A drone's arm folds up by 110° for the road, and a sprung 5 mm pin in the fixed half of the hinge must then lock it. Your part sits on the moving half and offers the pin a hole.

All positions are from the hinge axis, with the arm spread, x outward and z up. The moving half has a flat at z 12, which runs to x 49, with M5 threads at x 28 and 41. The locking pin lies parallel to the hinge axis at x −21.7, z 3.8, in the fixed half. As the arm folds, your part swings into a gap there: 20.2 wide, reaching back to x −31 and down to z −7. The pin stands 5 mm out of the gap's side.

On a rough track the pin loads the hole with 1.7 kN. 360 a year, used outdoors.

Turned back by 110 degrees, the pin's place becomes x 11, z 19: 22 mm from the hinge axis and 7 mm above the flat. The hole must stand there when the arm is spread.

So the lug is an ear on a foot. The ear has a radius of 6.5 mm round a 5.2 mm hole, which leaves 3.9 mm of metal. Folded, it clears the back of the gap by 2.8 mm and its floor by 4.3 mm. The foot is 6 mm high and runs to x 47, under both screw heads. A 4.5 mm fillet, which suits the cutter, joins the ear's slope to it.

The lug is 18 mm wide, so it enters the gap with 1.1 mm on each side. The pin then enters it by 3.9 mm and bears with 1,700 / (5 × 3.9) = 87 MPa. It is milled from 7075 flat bar; one profile cut gives nearly the whole shape.

The part in CadQuery (millimetres):

```python
"""Fold lug. Stands on the tongue, the hinge's moving half. Its eye swings into the fork, the fixed half, where a sprung pin locks the folded arm.
Drawn with the arm spread; z = 0 lies 41 below the hinge axis, so the tongue's flat is at z = 53."""

import math
import cadquery as cq

CLEAR = {3: 3.4, 4: 4.5, 5: 5.5, 6: 6.6, 8: 9, 10: 11}
PIN_Z = 41
KNUCKLE = 12
TONGUE_W = 18
RIB_H = PIN_Z + KNUCKLE
LOCK_R, LOCK_ANGLE, LOCK_EYE, LOCK_HOLE = 22, 60, 13, 5.2  # the eye that locks a folded arm, from the hinge axis; 0.8 g shears the locking pin with 1.7 kN
LOCK_BOLTS = [(28, 0), (41, 0)]
LOCK_FOOT = (47, 6)


def sin(degrees):
    return math.sin(math.radians(degrees))


def cos(degrees):
    return math.cos(math.radians(degrees))


def polar(radius, angle):
    return radius * cos(angle), radius * sin(angle)


def shifted(points, by):
    return [(x + by[0], y + by[1]) for x, y in points]


[LOCK_OPEN] = shifted([polar(LOCK_R, LOCK_ANGLE)], (0, PIN_Z))  # the eye, with the arm spread

(x, z), (end, high), r = LOCK_OPEN, LOCK_FOOT, LOCK_EYE / 2
slope = (x + r / cos(45) + z - RIB_H - high, RIB_H + high)  # where the ear runs out on the foot
eye_start, eye_mid, eye_end = shifted([polar(r, 45), polar(r, 112.5), polar(r, 180)], LOCK_OPEN)

lug = (
    cq.Workplane("XZ")
    .moveTo(x - r, RIB_H)
    .lineTo(end, RIB_H)
    .lineTo(end, RIB_H + high)
    .lineTo(*slope)
    .lineTo(*eye_start)
    .threePointArc(eye_mid, eye_end)
    .close()
    .extrude(TONGUE_W / 2, both=True)
    .edges(cq.selectors.NearestToPointSelector((slope[0], 0, slope[1])))
    .fillet(4.5)
)
lug = (
    lug.copyWorkplane(cq.Workplane("XZ", origin=(0, -TONGUE_W / 2, 0)))
    .pushPoints([LOCK_OPEN])
    .hole(LOCK_HOLE)
)
lug = (
    lug.copyWorkplane(cq.Workplane("XY", origin=(0, 0, RIB_H + high)))
    .pushPoints(LOCK_BOLTS)
    .hole(CLEAR[5])
)

result = lug
```
